In each joint of a robot arm, three planet gears drive the wave generator of a strain wave reducer. This part links them. Heights run from the plane where the planet pins' shoulders rest (0) toward the wave generator.

- Three pins with Ø4 ends, evenly spaced at 20.4 mm radius.
- Sun gear, Ø25.6 over its tips, reaches up to 1.5.
- Ball bearing 25 × 32 × 4 from 5 to 9; its fixed seat begins at 4, outside Ø30.
- Wave generator, bore 20, from 9 to 20, driven by a 2 × 2 × 8 key centred at 14.5 and held against 300 N either way.
- A Ø15 cable tube passes through the middle.
- Room: Ø51 round the pins; screw heads above 28.
- Torque 4 N m at 400 rpm. Wave generator and bearing must share one axis within 0.02.
- 21 a year.

Everything here must share one axis, so I turn the part from 7075 bar: a disc and a hollow shaft in one piece.

The disc is Ø49 × 3.5, which leaves 2.1 mm outside the pin holes. Each pin pushes with 4 / (3 × 0.0204) = 65 N. A recess Ø26.5 × 2 deep clears the sun by 0.45 mm round its tips and 0.5 mm at its end.

The shaft steps from the Ø25 bearing seat to Ø20 for the wave generator. A groove at its end takes a circlip, with 2 mm of shaft beyond it. The Ø16 bore clears the cable tube by 0.5 mm all round.

The keyway is 1.2 deep. It sees 400 N on 6 × 1.2 mm, or 56 MPa, which 7075 bears. Only 0.8 mm of wall is left under it; that is the thinnest place, and the price of the hollow shaft.

The part in OpenSCAD (millimetres):

```openscad
// Planet carrier. The brief's height 0 lies at z = -40 here; z points toward the wave generator.

$fn = 192;
EPS = 0.01;

EDGE = 0.3; // lead-in on the turned outside edges, except the circlip groove's
MOUNT_Z = -20;
// DIN 6885 A
WAVE_BORE = 20;
KEY_W = 2;
KEY_L = 8;
KEY_DEPTH = 1.2;
// DIN 471 for a shaft of 20
CLIP_GROOVE = 19;
CLIP_T = 1.2;
MODULE = 0.8;
SUN_TEETH = 30;
PLANET_TEETH = 21;
PLANETS = 3;
ORBIT = MODULE * (SUN_TEETH + PLANET_TEETH) / 2;
CARRIER_BEARING = [25, 32, 4]; // 6705
CARRIER_SEAT = -35;
CARRIER_D = 49;
CARRIER_Z = -40;
CARRIER_T = 3.5;
PIN_SEAT = 4;
SUN_W = 7.5;
SUN_Z = -46;
SUN_ROOM = 26.5;
SHAFT_BORE = 16;

function radial(p) = [p[0] / 2, p[1]];
function unit(v) = v / norm(v);

// A turned outline (diameter, z), counter-clockwise, with a chamfer on each square outside corner; a point's third number sets its own size, and 0 leaves it sharp.
function broken(profile) = [
    for (i = [0 : len(profile) - 1])
        let (
            n = len(profile),
            here = radial(profile[i]),
            a = unit(here - radial(profile[(i + n - 1) % n])),
            b = unit(radial(profile[(i + 1) % n]) - here),
            size = len(profile[i]) > 2 ? profile[i][2] : EDGE
        )
        each (size > 0 && cross(a, b) > 0.99 ? [here - size * a, here + size * b] : [here])
];

WAVE_FOOT = CARRIER_SEAT + CARRIER_BEARING[2];
KEY_Z = (WAVE_FOOT + MOUNT_Z) / 2;
CLIP_TOP = MOUNT_Z + CLIP_T + 0.1;
CARRIER = [
    [SHAFT_BORE, SUN_Z + SUN_W + 0.5],
    [SUN_ROOM, SUN_Z + SUN_W + 0.5],
    [SUN_ROOM, CARRIER_Z],
    [CARRIER_D, CARRIER_Z],
    [CARRIER_D, CARRIER_Z + CARRIER_T],
    [CARRIER_BEARING[0] + 2, CARRIER_Z + CARRIER_T],
    [CARRIER_BEARING[0] + 2, CARRIER_SEAT],
    [CARRIER_BEARING[0], CARRIER_SEAT],
    [CARRIER_BEARING[0], WAVE_FOOT - 0.2],
    [WAVE_BORE, WAVE_FOOT - 0.2],
    [WAVE_BORE, MOUNT_Z, 0],
    [CLIP_GROOVE, MOUNT_Z],
    [CLIP_GROOVE, CLIP_TOP],
    [WAVE_BORE, CLIP_TOP, 0],
    [WAVE_BORE, CLIP_TOP + 2],
    [SHAFT_BORE, CLIP_TOP + 2]
];

module pin_seats() {
    for (i = [0 : PLANETS - 1])
        rotate(i * 360 / PLANETS)
            translate([ORBIT, 0, CARRIER_Z - EPS])
                cylinder(d = PIN_SEAT, h = CARRIER_T + 2 * EPS);
}

module keyway() {
    translate([WAVE_BORE / 2 - KEY_DEPTH, 0, KEY_Z])
        rotate([90, 0, 90])
            linear_extrude(KEY_W)
                hull()
                    for (side = [-1, 1])
                        translate([0, side * (KEY_L - KEY_W) / 2])
                            circle(d = KEY_W);
}

difference() {
    rotate_extrude()
        polygon(broken(CARRIER));
    pin_seats();
    keyway();
}
```
